Needed 30,000 times a year, this piece closes the underside of a servo case of 40.5 x 20.2 mm and must stay within 6.6 mm below the joint. With the joint's centre as datum and x toward the motor end, it is located by a 17.05 mm round seat at x = 10.35 and a chamber 17.2 mm wide toward -x, and leaves room for a motor end 14 mm across, 0.7 mm below the joint at x = 10.35, and for its tags and wires, which hang 1.9 mm below the joint and run toward -x. It is held by four 2 mm screws at x = ±17.7, y = ±7.55, with heads 3.3 mm across and 1.2 mm high that may not stand out below, and it supports two foam strips, 13 x 2 x 2 mm, at x = -7.25, y = ±7.25, squeezed by 0.6 mm against a circuit board that rests 3.9 mm above the joint, under ledges of the case at x = -13 and x = -1.5. At the -x end it closes a notch 6 mm wide in the case's 1.5 mm wall, and squeezes the lead's rubber grommet there by 0.5 mm.

Lips, rails and a thin floor in one piece suit a moulding; PA6-GF30 keeps them stiff and insulates the wires.

The cover reaches 3.3 mm below the joint and is 5.8 mm high with its rails. A tray 2.1 mm deep takes the hanging tags and wires and leaves a 1.2 mm floor. Lips 1 mm high enter the motor seat with 0.08 mm a side and the chamber with 0.15 mm. They taper, so the cover finds its place across the case and toward +x. The round lip is only the +x half of a ring, so toward -x the screws stop the cover: holes of 2.2 mm here and 2.3 mm in the case leave it 0.25 mm of play. The tray ends 2.5 mm short of the -x end, so that a plain face closes the notch and gives the grommet its 0.5 mm squeeze.

Two rails rise from the floor to 2.5 mm above the joint. From there to the board is 1.4 mm, which squeezes the 2 mm foam by the 0.6 mm asked.

The corners of the tray are cut back, leaving a 1.6 mm flange under each screw head. The heads end 0.5 mm inside the base, so the servo can stand flat. All outer walls are drafted toward the base.

The model, in CadQuery:

```python
"""Bottom cover. z = 0 is its underside; the joint lies at z = LOWER_SEAM, 3.3 mm higher."""

import cadquery as cq

LENGTH = 40.5
WIDTH = 20.2
CORNER_R = 1.5
LOWER_SEAM = 3.3
SCREW_X, SCREW_Y = 17.7, 7.55  # case screws
SCREW_D = 2.0
SCREW_SPOTS = [(i * SCREW_X, j * SCREW_Y) for i in (-1, 1) for j in (-1, 1)]
PIN_CENTRES, OUTPUT_CENTRES = 9.6, 11
OUTPUT_X = -10.25
CENTRE_X = OUTPUT_X + OUTPUT_CENTRES
MOTOR_X = CENTRE_X + PIN_CENTRES
MOTOR_D = 17
CASE_WALL = 1.5
SEAT_D = MOTOR_D + 0.05
LEDGE_XS = (-13, -1.5)
TRAY_H, TRAY_FLOOR, TRAY_SLOPE, TRAY_CUT_X, TRAY_CUT_Y = 1.7, 1.2, 8, 15.7, 5.6
TRAY_ROOM_R, TRAY_LIP_H = 7.5, 1.0
BOARD_Z = 7.2
BOARD_GAP = 0.35
BOARD_Y = WIDTH / 2 - CASE_WALL - BOARD_GAP
FOAM_L, FOAM_W, FOAM_T, FOAM_SQUEEZE = 13, 2, 2, 0.6  # firm foam, 0.15 MPa at this squeeze: 2 N under each ledge
FOAM_SPOTS = [(sum(LEDGE_XS) / 2, j * (BOARD_Y - FOAM_W / 2)) for j in (-1, 1)]
FOAM_Z = BOARD_Z - FOAM_T + FOAM_SQUEEZE


def level(z):
    return cq.Workplane("XY", origin=(0, 0, z))


def rounded_rect(length, width, radius):
    return cq.Sketch().rect(length, width).vertices().fillet(radius)


inner_y = WIDTH / 2 - CASE_WALL
cover = (
    level(LOWER_SEAM)
    .placeSketch(rounded_rect(LENGTH, WIDTH, CORNER_R))
    .extrude(-LOWER_SEAM, taper=2)
    .faces("<Z")
    .edges()
    .chamfer(0.25)
)

# corners cut back for the screw heads
corner = level(TRAY_H).placeSketch(rounded_rect(8, 8, 1.9)).extrude(-TRAY_H, taper=-TRAY_SLOPE)
for i in (-1, 1):
    for j in (-1, 1):
        cover = cover.cut(corner.translate((i * (TRAY_CUT_X + 4), j * (TRAY_CUT_Y + 4), 0)))

# lips that enter the motor seat and the board chamber
lip_r = SEAT_D / 2 - 0.08
motor_lip = (
    level(LOWER_SEAM)
    .moveTo(MOTOR_X, -lip_r)
    .threePointArc((MOTOR_X + lip_r, 0), (MOTOR_X, lip_r))
    .close()
    .extrude(TRAY_LIP_H, taper=6)
)
board_lip = (
    level(LOWER_SEAM)
    .center(OUTPUT_X + 11 / 2, 0)
    .rect(11, 2 * inner_y - 0.3)
    .extrude(TRAY_LIP_H, taper=6)
)
room = (
    level(LOWER_SEAM + TRAY_LIP_H)
    .center((OUTPUT_X + MOTOR_X) / 2, 0)
    .slot2D(MOTOR_X - OUTPUT_X + 2 * TRAY_ROOM_R, 2 * TRAY_ROOM_R)
    .extrude(TRAY_FLOOR - LOWER_SEAM - TRAY_LIP_H, taper=2)
    .faces("<Z")
    .edges()
    .fillet(0.5)
)
cover = cover.union(motor_lip).union(board_lip).cut(room)

# rails that carry the foam pads, under the case's ledges
rail = (
    level(FOAM_Z)
    .placeSketch(rounded_rect(FOAM_L, FOAM_W, 0.5))
    .extrude(TRAY_FLOOR - FOAM_Z, taper=-0.6)
)
for x, y in FOAM_SPOTS:
    cover = cover.union(rail.translate((x, y, 0)))

screw_holes = level(0).pushPoints(SCREW_SPOTS).circle(SCREW_D / 2 + 0.1).extrude(BOARD_Z, both=True)
cover = cover.cut(screw_holes)

result = cover
```
